- The user turns this spindle by a knob to set an air valve on a running vacuum pump. It moves the valve's piston 1 mm a turn, over 7 mm; anticlockwise opens.
- Datum: spindle axis and the top face of the pump's casting, z = 0 and up.
- Bearing plate: brass, z = 0 to 5, with an 8 mm hole. It must keep the spindle from coming out.
- Piston: can't turn. It has an M6 thread 17.5 mm deep from its top, which travels from z = -3 to -10. At z = -3 it needs a stop.
- Piston bore: 16 mm, its axis 3 mm beside the spindle's.
- Knob: a socket 8.25 mm round and 6.25 across two flats, z = 5.2 to 13, held down by an M4 screw through a 2.5 mm web.
- Torque by hand: up to 2 N·m. The setting must hold by itself.
- Indoor air, damp at times; 3,000 a year.

The spindle must turn without moving along its axis, and push or pull a piston. It is turned from 303 stainless, which cuts freely and doesn't rust in damp air.

A collar 9.4 mm across and 3 thick lies under the bearing plate. It is too big for the 8 mm hole, and its lower face is the piston's upper stop. The bore's axis is 3 mm to the side, so its wall comes within 8 - 3 = 5 mm of the spindle's axis; the collar's 4.7 mm radius clears it.

Below is a right-hand M6 × 1 thread. Its lead angle is only about 3.4°, so friction holds the setting. With the piston fully down, 8.3 mm of thread is still engaged.

A neck of 4.6 mm lets the threading tool run out. There 2 N·m at the upper stop gives 105 MPa of twist and 100 of pull, within the steel's yield.

The 7.95 mm journal carries two flats for the knob and an M4 thread.

The model, in CadQuery:

```python
"""Ballast spindle."""

import cadquery as cq

COLLAR_T = 3
BEARING_PLATE_T = 5
SPINDLE_D = 8
SPINDLE_FLAT = 3
SPINDLE_H = 13

SPINDLE_TIP = -COLLAR_T - 16
SPINDLE = [(2.3, SPINDLE_TIP), (3, SPINDLE_TIP + 0.7), (3, -COLLAR_T - 2), (2.3, -COLLAR_T - 2), (2.3, -COLLAR_T), (4.7, -COLLAR_T), (4.7, 0),
           (SPINDLE_D / 2 - 0.025, 0), (SPINDLE_D / 2 - 0.025, SPINDLE_H)]

# Knob screw: M4 x 0.7 thread, 7.5 deep, over a pointed pilot hole
SCREW_D = 4
SCREW_DEPTH = 7.5
SCREW_PITCH = 0.7
PILOT_D = 3.3
PILOT_DEPTH = SCREW_DEPTH + 2 * SCREW_PITCH
PILOT_POINT = 0.3 * PILOT_D

KNOB_SEAT = BEARING_PLATE_T + 0.2

spindle = (
    cq.Workplane("XZ")
    .polyline([(0, SPINDLE_TIP), *SPINDLE, (0, SPINDLE_H)])
    .close()
    .revolve(360, (0, 0, 0), (0, 1, 0))
)

flats = (
    cq.Workplane("XY", origin=(0, 0, KNOB_SEAT))
    .pushPoints([(s * (SPINDLE_FLAT + 6) / 2, 0) for s in (-1, 1)])
    .rect(6 - SPINDLE_FLAT, 10)
    .extrude(SPINDLE_H - KNOB_SEAT)
)

knob_screw = (
    cq.Workplane("XZ", origin=(0, 0, SPINDLE_H))
    .polyline([
        (0, 0),
        (SCREW_D / 2, 0),
        (SCREW_D / 2, -SCREW_DEPTH),
        (PILOT_D / 2, -SCREW_DEPTH),
        (PILOT_D / 2, -PILOT_DEPTH),
        (0, -PILOT_DEPTH - PILOT_POINT),
    ])
    .close()
    .revolve(360, (0, 0, 0), (0, 1, 0))
)

result = spindle.cut(flats).cut(knob_screw)
```
